A small aluminium box with a circuit board, a lamp and a buzzer rides on a robot's carriage. Its back and two ends are one folded sheet, 1.5 mm thick, with 1.5 mm inside radii; outside, the box is 312 mm long, 160 mm deep and 161 mm high. This part closes the bottom, carries the box and holds the lower edge of the removable lid. Measured from the free end and the lid's side, the shelf below has four 4.5 mm holes at 182 and 282 mm along, 60 and 135 mm deep, and it ends 162 mm from the free end. The lid's lower holes are at 16 and 296 mm along, 10 mm above the underside. The filled box weighs about 1.5 kg and is accelerated at 5 m/s². Once the box is closed, nobody can reach inside with a spanner.

The floor fits inside the folded case, so it is 309 mm long, and its rear corners have the 1.5 mm radius of the case's bends. I make it in the same 1.5 mm 5052 sheet, which folds well and can be welded to the case along its edges; the whole box is then powder coated.

At the lid's side the sheet turns up into a lip 16 mm high. The lip gives the lid a seat and stiffens the long open edge.

No spanner reaches inside, so every thread is a pressed-in M4 nut in a 5.4 mm hole: two in the lip and four in the floor. The screws then go in from outside.

The box's centre lies about 26 mm beyond the nearest pair of feet. That makes 1.5 × 9.81 × 0.026 = 0.4 N m, and the acceleration, with the centre 80 mm up, adds 1.5 × 5 × 0.08 = 0.6 N m. Together that is 10 N over feet 100 mm apart, so the thin sheet is enough.

The model, in build123d:

```python
"""Lamp box floor, drawn where it stands on the robot: the box's free end is at x = -492, the lid's side at y = -150 and the underside at z = 544."""

import math
from build123d import *

X, Y, Z = Vector(1, 0, 0), Vector(0, 1, 0), Vector(0, 0, 1)
CUT = Mode.SUBTRACT
SHEET = 1.5
BEND_R = 1.5
CLINCH_HOLE = 5.4
SADDLE_Z = 544
LAMP_BOX = (-492, -180), (-150, 10), (SADDLE_Z, 705)
LIP = 16


def at(point, way=Z, side=None):
    """A place with its z along way and its x along side."""
    return Location(Plane(point, x_dir=side, z_dir=way))


def plan(z):
    """Sketch in x, y."""
    return Plane.XY.offset(z)


def flank(x):
    """Sketch in y, z; extrudes toward +x."""
    return Plane((x, 0, 0), x_dir=Y, z_dir=X)


def size(span):
    return span[1] - span[0]


def grown(span, by):
    return span[0] - by, span[1] + by


def outline(corners):
    """A face through corners (u, v) or (u, v, radius)."""
    points, ends = [Vector(*c[:2]) for c in corners], []
    for k, (corner, p) in enumerate(zip(corners, points)):
        a, b = (points[k - 1] - p).normalized(), (points[(k + 1) % len(points)] - p).normalized()
        r, half = sum(corner[2:]), math.acos(a.dot(b)) / 2
        ends.append([p + a * r / math.tan(half), p + (a + b).normalized() * (r / math.sin(half) - r), p + b * r / math.tan(half)] if r else [p])
    edges = []
    for before, end in zip(ends[-1:] + ends, ends):
        edges += [Edge.make_line(before[-1], end[0])] if (before[-1] - end[0]).length > 1e-6 else []
        edges += [Edge.make_three_point_arc(*end)] if len(end) > 1 else []
    face = Face(Wire(edges))
    return face if face.normal_at().Z > 0 else -face


def bent(corners, t=SHEET, r=BEND_R):
    """The section of a bent sheet that lies to the left of a line through corners; a third number is that bend's inside radius."""
    points = [Vector(*c[:2]) for c in corners]
    ways = [(b - a).normalized() for a, b in zip(points, points[1:])]
    near, far = [], []
    for corner, p, a, b in zip(corners, points, ways[:1] + ways, ways + ways[-1:]):
        q, turn, inside = p + Z.cross(a + b) * t / (1 + a.dot(b)), a.cross(b).Z, sum(corner[2:]) or r
        near.append((p.X, p.Y, (inside + t * (turn > 0)) * (abs(turn) > 1e-6)))
        far.append((q.X, q.Y, (inside + t * (turn < 0)) * (abs(turn) > 1e-6)))
    return outline(near + far[::-1])


def prism(plane, faces, length, mode=Mode.ADD, taper=0):
    """Extrudes one face or several from a plane."""
    extrude([plane * f for f in (faces if isinstance(faces, list) else [faces])], length, dir=plane.z_dir, taper=taper, mode=mode)


def rods(points, way, d, length, mode=Mode.ADD):
    """Round bosses or holes that start at points and run along way."""
    with Locations(*[at(p, way) for p in points]):
        Cylinder(d / 2, length, align=(Align.CENTER, Align.CENTER, Align.MIN), mode=mode)


def way_of(place):
    return Plane(place).z_dir


def lid_holes(case):
    """x, z of a lid's screws."""
    return [(x, z) for x in grown(case[0], -16) for z in grown(case[2], -10)]


LAMP_BOX_FEET = [(x, y) for x in (-310, -210) for y in (-90, -15)]
LAMP_BOX_NUTS = [at((x, LAMP_BOX[1][0] + SHEET, z), Y) for x, z in lid_holes(LAMP_BOX)] + [at((*p, SADDLE_Z + SHEET)) for p in LAMP_BOX_FEET]


def case_panel(x, y, z):
    """The floor or roof, at z[0], that is welded into a case, with a lip for the lid's nuts."""
    (x0, x1), out, up = grown(x, -SHEET), math.copysign(1, size(y)), math.copysign(1, size(z))
    back, knee = y[0] + out * SHEET, y[1] - out * LIP
    prism(flank(x0), bent([(knee, z[0]), (y[1], z[0]), (y[1], z[0] + up * LIP)][::int(out * up)]), x1 - x0)
    prism(plan(z[0]), outline([(x0, knee), (x0, back, BEND_R), (x1, back, BEND_R), (x1, knee)]), up * SHEET)


def panel_holes(places, d, depth=SHEET):
    """Holes through the sheet that these parts stand on."""
    for place in places:
        rods([place.position], -way_of(place), d, depth, CUT)


x, y, z = LAMP_BOX
with BuildPart() as floor:
    case_panel(x, y[::-1], z)
    panel_holes(LAMP_BOX_NUTS[:4:2] + LAMP_BOX_NUTS[4:], CLINCH_HOLE)

result = floor.part
```
